Close a small greased gearbox, and steady every shaft in it. Two go in each toy, 400,000 a year.

Datum: motor axis (x back, y up) and the case's rim; "in" is into the case.

- Motor: face 4.7 mm in, with a nose 6.15 mm across and 1.7 mm high. The shaft ends 4.8 mm out, and its 5.7 mm pinion 2 mm out.
- First gear: at (10.9, 2.7), 18.6 mm across, face 0.9 mm in.
- Second gear: at (21.7, 6.0), 18.6 mm across, face 4.2 mm in.
- Both gears' 2 mm pins stand 1 mm out.
- Axle: 2.5 mm, at (25, −4.5), 190 rpm. A 22 mm road wheel is pressed onto it, 1.4 mm out.
- Screw bosses: at (11.4, −9.3), (24, 18.2) and (1.5, 13.2), for 2.3 mm screws.
- Foot supports, 3.6 mm across, rest on the case at (−10.8, 2) and (13, 17.7).
- Case: a 1.1 mm wall round a room with corners, rounded by 1.5 mm, at (−7.7, −10.2), (14.5, −10.7), (20, −13.3), (30, −13.3), (34, −9), (34, −0.5), (31.5, 3), (31.5, 9.2), (26, 15.7), (17.5, 15.7), (7.5, 12.7), (3, 10.2) and (−7.7, 10.2). That is at its floor; draft makes it 0.3 mm wider all round at the rim.

The road wheel leaves 1.4 mm outside the rim, so the plate is 1.1 mm thick. It is acetal because the axle runs in it directly. The bearing is a boss with a 2.6 mm bore that reaches 3.8 mm in. It stops 0.4 mm short of the second gear, whose rim passes under it.

The motor's shaft sticks out further than the plate, so a dome covers it. Below the dome, a collar with a 6.25 mm bore centres the motor's nose. It is cut open toward the first gear, whose rim comes within 2 mm of the motor's axis.

Both gear pins slip into 2.05 mm holes, so they are held at both ends. A collar 0.6 mm high keeps the first gear off the plate. The second gear has no room for one, because the first gear's rim passes 1 mm from its pin. A 2 mm post on the far side limits its float instead.

All of this draws in one direction, with no slides.

CAD program (CadQuery, mm):

```python
"""Gear cover, drawn in the foot's frame, whose origin lies on the ankle's axis.

The motor's axis is at x = -11, y = -21.5, and the case's rim at z = 11.8; +Z points out of the case.
"""

import math
import cadquery as cq

HOLE_DRAFT = 0.75
DRAFT = 1
SKIN_DRAFT = 1.5
PIN_PLAY = 0.1
LEAD_IN = 0.4
BOSS_D = 4.6
CLEAR_D = 2.5
ANKLE_Z = 37


def turn(point, angle, about=(0, 0)):
    """A point of the plane, turned about the origin and set down at about."""
    c, s = math.cos(math.radians(angle)), math.sin(math.radians(angle))
    return about[0] + point[0] * c - point[1] * s, about[1] + point[0] * s + point[1] * c


def bearing(a, b):
    """The direction from a to b in degrees."""
    return math.degrees(math.atan2(b[1] - a[1], b[0] - a[0]))


def corner(a, to_a, b, to_b):
    """The point at these distances from a and b, left of the line from a to b."""
    d = math.dist(a, b)
    return turn((to_a, 0), bearing(a, b) + math.degrees(math.acos((to_a**2 + d**2 - to_b**2) / (2 * to_a * d))), a)


MODULE = 0.5
STAGES = [(9, 36, 0.45), (9, 36, 0.45), (11, 33, 0.35)]  # teeth of pinion and wheel, profile shift: 48 to 1
CENTRES = [MODULE * (a + b) / 2 for a, b, _ in STAGES]
WHEEL_D = 22
AXLE_D = 2
JOURNAL = 2.5
AXLE = (14, WHEEL_D / 2 - ANKLE_Z)
MOTOR = (-11, -21.5)
FIRST = turn((CENTRES[0], 0), 14, MOTOR)
SECOND = corner(FIRST, CENTRES[1], AXLE, CENTRES[2])
MOTOR_FACE = 7.1
MOTOR_NOSE = (6.15, 1.7)
MOTOR_SHAFT = 9.5
MOTOR_PLAY = 0.2
FIRST_Z = (4.6, 9.3, 10.9)
SECOND_Z = (0, 5, 7.6)
BOX = [(-18.7, -31.7), (3.5, -32.2), (9, -34.8), (19, -34.8), (23, -30.5), (23, -22), (20.5, -18.5), (20.5, -12.3), (15, -5.8), (6.5, -5.8),
       (-3.5, -8.8), (-8, -11.3), (-18.7, -11.3)]  # room inside the gearbox
BOX_WALL, BOX_Z = 1.1, 11.8
BOX_SCREWS = [(0.4, -30.8), (13, -3.3), (-9.5, -8.3)]
BOX_MOUNTS = [(-21.8, -19.5), (2, -3.8)]


def slope(height, draft=DRAFT):
    return abs(height) * math.tan(math.radians(draft))


def rod(at, z0, z1, d):
    return cq.Solid.makeCylinder(d / 2, abs(z1 - z0), cq.Vector(*at, min(z0, z1)))


def pin(at, z0, z1, d, draft=DRAFT):
    """A round boss or core pin: d across at z0, wider toward z1."""
    return cq.Solid.makeCone(d / 2, d / 2 + slope(z1 - z0, draft), abs(z1 - z0), cq.Vector(*at, z0), cq.Vector(0, 0, z1 - z0))


def hole(at, mouth, floor, d):
    """A cored hole: d across at its mouth, narrower toward its floor."""
    return pin(at, mouth, floor, d, -HOLE_DRAFT)


def mouth(at, z, way, d):
    """The chamfer of a bore that opens this way at z."""
    return cq.Solid.makeCone(d / 2 + LEAD_IN + 0.1, d / 2 - 0.1, LEAD_IN + 0.2, cq.Vector(*at, z + way * 0.1), cq.Vector(0, 0, -way))


top, nose, collar, room = BOX_Z + BOX_WALL, MOTOR_NOSE[0] + 0.1, MOTOR_FACE + MOTOR_PLAY / 2, MOTOR_FACE + MOTOR_SHAFT + 0.8

outline = cq.Wire.makePolygon([cq.Vector(x, y, BOX_Z) for x, y in BOX], close=True)
outline = outline.fillet2D(1.5, outline.Vertices())
cover = (
    cq.Workplane("XY", origin=(0, 0, BOX_Z))
    .newObject([outline])
    .toPending()
    .offset2D(BOX_WALL + 0.2, "intersection")
    .extrude(BOX_WALL)
)
pads = cq.Workplane("XY", origin=(0, 0, BOX_Z)).pushPoints(BOX_SCREWS).circle(BOSS_D / 2 + 0.4).extrude(BOX_WALL)
cover = cover.union(pads)
for at in BOX_MOUNTS:
    cover = cover.cut(rod(at, BOX_Z - 1, top + 1, 2 * 2.3))
for at in BOX_SCREWS:
    cover = cover.cut(rod(at, BOX_Z - 1, top + 1, CLEAR_D))

# a collar that holds the motor's nose, open toward the first gear
depth = BOX_Z - (MOTOR_FACE - 1)
opening = (
    cq.Workplane("XY", origin=(0, 0, MOTOR_FACE - 1))
    .polyline([MOTOR, *(turn((20, 0), bearing(MOTOR, FIRST) + a, MOTOR) for a in (-68, 68))])
    .close()
    .offset2D(slope(depth), "intersection")
    .extrude(depth, taper=DRAFT)
)
cover = cover.union(cq.Workplane(obj=pin(MOTOR, collar, BOX_Z, nose + 2.6)).cut(opening))

cover = (
    cover.union(pin(MOTOR, room + BOX_WALL, BOX_Z, nose + 2 * BOX_WALL, SKIN_DRAFT))
    .union(pin(AXLE, SECOND_Z[2] + 0.4, BOX_Z, JOURNAL + 2 * BOX_WALL))
    .union(pin(turn((3.4, 0), bearing(FIRST, SECOND), SECOND), SECOND_Z[2] + 0.2, BOX_Z, 2))
    .union(pin(FIRST, FIRST_Z[2] + 0.3, BOX_Z, AXLE_D + 2 * BOX_WALL))  # a thrust collar keeps the first gear's face and its gate off the cover
    .cut(hole(MOTOR, MOTOR_FACE, room, nose))
    .cut(rod(AXLE, 0, top, JOURNAL + PIN_PLAY))
    .cut(mouth(AXLE, SECOND_Z[2] + 0.2, -1, JOURNAL + PIN_PLAY))
)
for at in (FIRST, SECOND):
    cover = cover.cut(rod(at, 0, top, AXLE_D + 0.05))

result = cover
```
